An Arduino Nano lies upside down in the belly of a classroom robot, and this part carries it, 30 a year. From the centre of its underside, with y to the rear, it rests on two strips with M3 screws from below at x = ±6.5, y = ±19.5; the front panel is 26.75 mm ahead, swinging legs pass 28.5 mm behind, and tied-up servo leads leave 14 mm each side. The board is 43.2 x 17.8 x 1.6 mm, with solder tails out to x = ±7.95 and a programming header at y = -19 whose pins hang 8.5 mm below it, while at the rear a USB plug needs an opening 12 mm wide, down to 7 mm under the board's upper face. A lid, screwed on with 1.7 mm tapping screws, holds the board down, and pupils push USB plugs in by hand.

The base is an open tray, 26 x 53.5 mm and 13.75 mm high. It fits between the leads, touches the front panel and stays clear of the legs behind. It is PLA, printed on its 1.5 mm floor, with 1.2 mm walls.

The Nano may be held only outside its solder tails. Four ledges start at x = 8.3 mm and, with the corner posts, carry its rim in a seat 1.75 mm deep, 0.2 mm wider on each side than the board. The seat's ends take the push of the USB plug. The plug's window is 12.5 mm wide and 7.5 mm deep.

Captive nuts for the four screws sit in pads 4.5 mm high. The programming pins end 3.5 mm above the underside, lower than the pad's top. They hang in the open well between the two nut slots, so the tray needn't be taller.

On the rim, two 2 mm pegs on one diagonal locate the lid and two posts on the other take its screws. Their 1.4 mm pilots are drilled.

CAD program (CadQuery, mm):

```python
"""Controller base. The Nano lies between its ledges and the lid."""

import math
import cadquery as cq

PITCH = 13
WALL = 1.5
THIN = 1.2  # ribs and light walls, three beads
HOLE, MOUTH = 4, 4.4  # every hole of the grid widens at both faces
LEAD_IN = 0.3
EDGE_RADIUS = 0.6
PUSH = 0.2  # clearance of a part that is pushed in
HALF = PITCH / 2
CLEARANCE = 3.4
FLATS = 5.5
NUT = 2.4
PILOT = 1.4
POST = 4
PILOT_DEPTH = 5
SINK, SLOT_WALL = 0.5, 0.9  # how far the slot is let into the wall; its floor and cheeks
SLOT_WIDTH, SLOT_HEIGHT, SLOT_END = FLATS + PUSH, NUT + PUSH, 3.2
NECK, NECK_END, SLOT_MOUTH = 5.4, 2.2, 3  # width of the neck; from the screw's axis to its end, and to where the floor stops
PAD, RIM = SLOT_HEIGHT + SLOT_WALL - SINK, SLOT_WIDTH / 2 + SLOT_WALL  # the pad that holds a slot: height on the wall, and half its width
BOX_LENGTH = 4 * PITCH + WALL
BOX_DEPTH = 2 * PITCH + WALL
BOX_SCREW_X = 1.5 * PITCH
BAR = 3  # length of a ledge along the board
TRAY_WIDTH, TRAY_HEIGHT = 2 * PITCH, BOX_DEPTH / 2
USB_WINDOW = 12.5
USB_BELOW = 7.5
TRAY_POST = (10, 23.8)
PEG, LEDGE_Y = 2, 9
NANO, NANO_SEAT = (17.8, 43.2), 1.75
ON_FLOOR = (True, True, False)


def row(count, pitch=PITCH):
    """Evenly spaced positions, centred on zero."""
    return [(k - (count - 1) / 2) * pitch for k in range(count)]


def hole_form(depth):
    """The kit's hole, from z = 0 up through a wall."""
    r, flare = HOLE / 2, (MOUTH - HOLE) / 2
    return (
        cq.Workplane("XZ")
        .polyline([(0, 0), (r + flare, 0), (r, flare), (r, depth - flare), (r + flare, depth), (0, depth)])
        .close()
        .revolve(360, (0, 0), (0, 1))
    )


def nut_pair():
    """Two slots for captive nuts a pitch apart, which share the well between them."""
    half, slope = SLOT_WIDTH / 2, math.tan(math.radians(30))
    flank = lambda y: (SLOT_WIDTH - y) * slope  # the seat is a hexagon
    side = [(-SLOT_END, SLOT_WIDTH - SLOT_END / slope), (-flank(half), half), (flank(half), half), (flank(NECK / 2), NECK / 2), (NECK_END, NECK / 2), (SLOT_MOUTH, half)]
    seat = (
        cq.Workplane("XY", origin=(-HALF, 0, WALL - SINK))
        .polyline([(x, -y) for x, y in side] + side[::-1])
        .close()
        .extrude(SLOT_HEIGHT)
    )
    # the hole runs from cheek to cheek, so that the floor prints as two bridges
    hole = cq.Workplane("XY", origin=(-HALF, 0, WALL)).box(CLEARANCE, SLOT_WIDTH, PAD, centered=ON_FLOOR)
    slot = seat.union(hole)
    well = cq.Workplane("XY", origin=(0, 0, WALL - SINK)).box(PITCH - 2 * SLOT_MOUTH, SLOT_WIDTH, SINK + PAD, centered=ON_FLOOR)
    return well.union(slot).union(slot.mirror("YZ"))


def tray():
    room = cq.Workplane("XY", origin=(0, 0, WALL)).box(TRAY_WIDTH - 2 * THIN, BOX_LENGTH - 2 * THIN, TRAY_HEIGHT, centered=ON_FLOOR)
    return (
        cq.Workplane("XY")
        .box(TRAY_WIDTH, BOX_LENGTH, TRAY_HEIGHT, centered=ON_FLOOR)
        .edges("|Z")
        .fillet(EDGE_RADIUS)
        .cut(room)
    )


TRAY_SCREWS = [(s * TRAY_POST[0], s * TRAY_POST[1]) for s in (-1, 1)]
TRAY_PEGS = [(-x, y) for x, y in TRAY_SCREWS]

posts = cq.Workplane("XY").pushPoints(TRAY_SCREWS + TRAY_PEGS).rect(POST + 1, POST + 1).extrude(TRAY_HEIGHT)
ledges = (
    cq.Workplane("XY")
    .rarray(TRAY_WIDTH - 2 * THIN - POST + 1, 2 * LEDGE_Y, 2, 2)
    .rect(POST, BAR)
    .extrude(TRAY_HEIGHT)
)
pads = (  # pads for the nuts
    cq.Workplane("XY")
    .pushPoints([(0, -BOX_SCREW_X), (0, BOX_SCREW_X)])
    .rect(TRAY_WIDTH, 2 * RIM)
    .extrude(WALL + PAD)
)

base = (
    tray()
    .union(posts)
    .union(ledges)
    .union(pads)
    .copyWorkplane(cq.Workplane("XY", origin=(0, 0, TRAY_HEIGHT)))
    # seat for an Arduino Nano
    .moveTo(0, 0)
    .rect(NANO[0] + 2 * PUSH, NANO[1] + 2 * PUSH)
    .cutBlind(-NANO_SEAT)
    # room for a Micro-B plug
    .moveTo(0, BOX_LENGTH / 2)
    .rect(USB_WINDOW, 2 * THIN)
    .cutBlind(-USB_BELOW)
    .pushPoints(TRAY_SCREWS)
    .hole(PILOT, PILOT_DEPTH)
    .pushPoints(TRAY_PEGS)
    .circle(PEG / 2)
    .extrude(THIN)
    .faces(">Z")
    .edges()
    .chamfer(LEAD_IN)
)

slots = nut_pair()
for y in (-BOX_SCREW_X, BOX_SCREW_X):
    base = base.cut(slots.translate((0, y, 0)))

kit_hole = hole_form(WALL)
for x in row(2):
    for y in row(4):
        base = base.cut(kit_hole.translate((x, y, 0)))

result = base
```
